An android's upper body turns ±20° at the waist on a crossed roller bearing, and this part ties the body to the bearing's inner ring. Take the ring's top face and axis as datum, with y to the back. The inner ring has a 35 mm bore, is 66 mm across and has eight M4 threads on a 45 mm circle; the fixed outer ring round it is level with it. Two upright plates, 80 mm apart inside, hold the body with M5 screws at y 22 and 50, 8 mm up. An air cylinder pushes with 245 N at (−25, −40), 31 mm up, on an M6 screw. A fixed post 10 mm thick rises on the axis to a potentiometer, whose M3 foot rests at y 19, 14 mm up. The body tilts the part with up to 80 N m. Five a year, indoors.

The bearing decides the underside. A 58 mm step, 2 mm high, bears on the inner ring alone and holds the plate clear of the fixed outer ring. Below it a 34.96 mm pilot centres the part in the 35 mm bore.

I mill it from 6061-T6, from above and then from below, with the edge threads made in a jig. The plate is 12 mm thick, which puts its top at the potentiometer's foot and leaves 3.5 mm of metal above and below the M5 threads in its sides. Tilted forward, the four side screws share 80 N m / (2 × 28 mm) = 1.4 kN each.

The sides run back to y 60 to take those screws. In front, the outline reaches out only to a 9 mm radius round the cylinder's screw. The middle is bored 13 mm, 1.5 mm clear of the post all round. The eight ring screws are sunk below the top face.

CAD program (build123d, mm):

```python
"""Turntable. z = 0 is the plate's underside, 2 mm above the ring's top face; the step and the pilot lie below it."""

import math
from collections import namedtuple
from functools import cache
from itertools import product as pairs
from build123d import *

SIDES = {1: "left", -1: "right"}
X, Y, Z = Vector(1, 0, 0), Vector(0, 1, 0), Vector(0, 0, 1)


def sin(a):
    return math.sin(math.radians(a))


def cos(a):
    return math.cos(math.radians(a))


def point(place, at=(0, 0, 0)):
    return (place * Pos(*at)).position


def way(place, along):
    return point(place, along) - place.position


def frame(at, z, x=None):
    return Plane(Vector(at), x_dir=x, z_dir=z).location


def circle_of(count, d, first=0):
    return [(d / 2 * cos(first + 360 * k / count), d / 2 * sin(first + 360 * k / count)) for k in range(count)]


def outline(*corners):
    """A face, counter-clockwise through (u, v): a corner, (u, v, -r): a corner rounded by r, (u, v, r): a lobe of radius r about that point."""
    spots = [(Vector(c[0], c[1]), c[2] if len(c) > 2 else 0) for c in corners]
    normals = []
    for (a, ra), (b, rb) in zip(spots, spots[1:] + spots[:1]):
        turn = math.atan2(b.Y - a.Y, b.X - a.X) - math.acos((max(ra, 0) - max(rb, 0)) / (b - a).length)
        normals.append(Vector(math.cos(turn), math.sin(turn)))
    arcs = []
    for k, (at, r) in enumerate(spots):
        before, after = normals[k - 1], normals[k]
        turn = math.degrees(math.atan2(before.cross(after).Z, before.dot(after)))
        turn = turn % 360 if r > 0 else turn
        middle = before.rotate(Axis.Z, turn / 2)
        if r < 0:
            r = math.copysign(r, turn)
            at = at - middle * (r / cos(turn / 2))
        arcs.append([at + n * r for n in (before, middle, after)])
    edges = []
    for arc, following in zip(arcs, arcs[1:] + arcs[:1]):
        if (arc[0] - arc[2]).length > 1e-6:
            edges.append(Edge.make_three_point_arc(*arc))
        if (arc[2] - following[0]).length > 1e-6:
            edges.append(Edge.make_line(arc[2], following[0]))
    return Face(Wire(edges))


SKETCH_PLANES = {"X": Plane.YZ, "Y": Plane.XZ, "Z": Plane.XY}


def prism(axis, start, end, sketch, mode=Mode.ADD):
    """Extrudes a sketch from start to end along an axis. Its coordinates are y, z along X; x, z along Y; x, y along Z."""
    along = {"X": X, "Y": Y, "Z": Z}[axis]
    return extrude(Pos(along * min(start, end)) * (SKETCH_PLANES[axis] * sketch), abs(end - start), dir=along, mode=mode)


def turned(profile, place=Location(), mode=Mode.ADD):
    """Revolves a closed profile of (radius, z) about Z of the place."""
    section = place * (Plane.XZ * Face(Wire.make_polygon([Vector(r, z) for r, z in profile])))
    return revolve(section, Axis(place.position, way(place, Z)), mode=mode)


def boss(at, along, d, length, mode=Mode.ADD):
    add(Solid.make_cylinder(d / 2, length, Plane(Vector(at), z_dir=along)), mode=mode)


def bore(at, along, d, depth):
    boss(at, along, d, depth, Mode.SUBTRACT)


PITCH = {2: 0.4, 2.5: 0.45, 3: 0.5, 4: 0.7, 5: 0.8, 6: 1, 8: 1.25, 10: 1.5}
CLEAR = {2: 2.4, 2.5: 2.9, 3: 3.4, 4: 4.5, 5: 5.5, 6: 6.6, 8: 9, 10: 11}
HEAD_D = {2: 3.8, 2.5: 4.5, 3: 5.5, 4: 7, 5: 8.5, 6: 10, 8: 13}


def tapped(at, along, m, depth):
    """A blind thread, with the tap drill running on below it."""
    core, run = (m - PITCH[m]) / 2, depth + 2.5 * PITCH[m]
    turned([(0, 0), (m / 2, 0), (m / 2, depth), (core, depth), (core, run), (0, run + 0.6 * core)], frame(at, along), Mode.SUBTRACT)


def counterbored(at, along, m, depth, sunk):
    bore(at, along, CLEAR[m], depth)
    bore(at, along, HEAD_D[m] + 1, sunk)


Pivot = namedtuple("Pivot", "d head head_h key m thread cheek gap tab")
PIVOTS = {  # by shoulder screw diameter; only tab is used here: from the axis to the potentiometer's foot
    12: Pivot(12, 18, 8, 6, 10, 16, 12, 2.5, 22),
    8: Pivot(8, 13, 5.5, 4, 6, 11, 8, 0.5, 19),
    6: Pivot(6, 10, 4.5, 3, 5, 9.5, 6, 0.5, 15),
    4: Pivot(4, 7, 3, 2.5, 3, 7, 4, 0.5, 0),
}
RING_ID = 35
RING_INNER_HOLES = circle_of(8, 45, 22.5)
TABLE_T = 12
TABLE_X = 40
TURN_CRANK = (-25, -40)
SPINE_FOOT_Y = (22, 50)


@cache
def make_turntable():
    with BuildPart() as part:
        prism("Z", 0, TABLE_T, outline((*TURN_CRANK, 9), (TABLE_X, -26, -14), (TABLE_X, 60, -4), (-TABLE_X, 60, -4), (-TABLE_X, -20, -14)))
        boss((0, 0, 0), -Z, 58, 2)
        boss((0, 0, -2), -Z, RING_ID - 0.04, 3)
        bore((0, 0, -5), Z, 13, TABLE_T + 5)
        bore((*TURN_CRANK, 0), Z, 6, TABLE_T)
        tapped((0, PIVOTS[8].tab, TABLE_T), -Z, 3, 8)
        for x, y in RING_INNER_HOLES:
            counterbored((x, y, TABLE_T), -Z, 4, TABLE_T + 2, 4.5)
        for s, y in pairs(SIDES, SPINE_FOOT_Y):
            tapped((s * TABLE_X, y, TABLE_T / 2), -X * s, 5, 9)
    return part.part


result = make_turntable()
```
